A video module of 14 x 13.6 mm gives off up to 0.8 W and must pass it to the circuit board below, with no more than 10 K between the two faces. Ribs in the cover hold the module's flat underside 1.35 mm above the board, and two of these parts share the heat and keep the module in place until the cover is on. The craft is a toy for dry air of up to 30 °C, and 400,000 parts are needed a year.

Heat has to cross a fixed gap whose height varies a little from craft to craft, so the part must be soft as well as conductive. I use filled silicone sheet of 3 W/mK with an adhesive skin on both faces, which holds the module during assembly.

The sheet is 1.5 mm thick. The 1.35 mm gap squeezes it by a tenth, which keeps both faces in contact. Each pad is 4.4 x 4.8 mm, or 20.6 mm² with its rounded corners. Two of them have 1.35 mm / (3 W/mK x 41 mm²) = 11 K/W, so 0.8 W costs about 9 K.

A plain rectangle with 0.8 mm corners is die cut from the sheet.

CAD program (FreeCAD, mm):

```python
"""Module pad."""

import FreeCAD as App
import Part
from FreeCAD import Vector

MODULE_PAD = (4.4, 4.8, 1.5)
DIE_CUT_R = 0.8


def die_cut(wide, long, thick, corner=DIE_CUT_R):
    """A pad with rounded corners."""
    pad = Part.makeBox(wide, long, thick, Vector(-wide / 2, -long / 2, 0))
    corners = [
        e for e in pad.Edges
        if e.BoundBox.ZLength > thick / 2
    ]
    return pad.makeFillet(corner, corners)


result = die_cut(*MODULE_PAD)
Part.show(result)
```
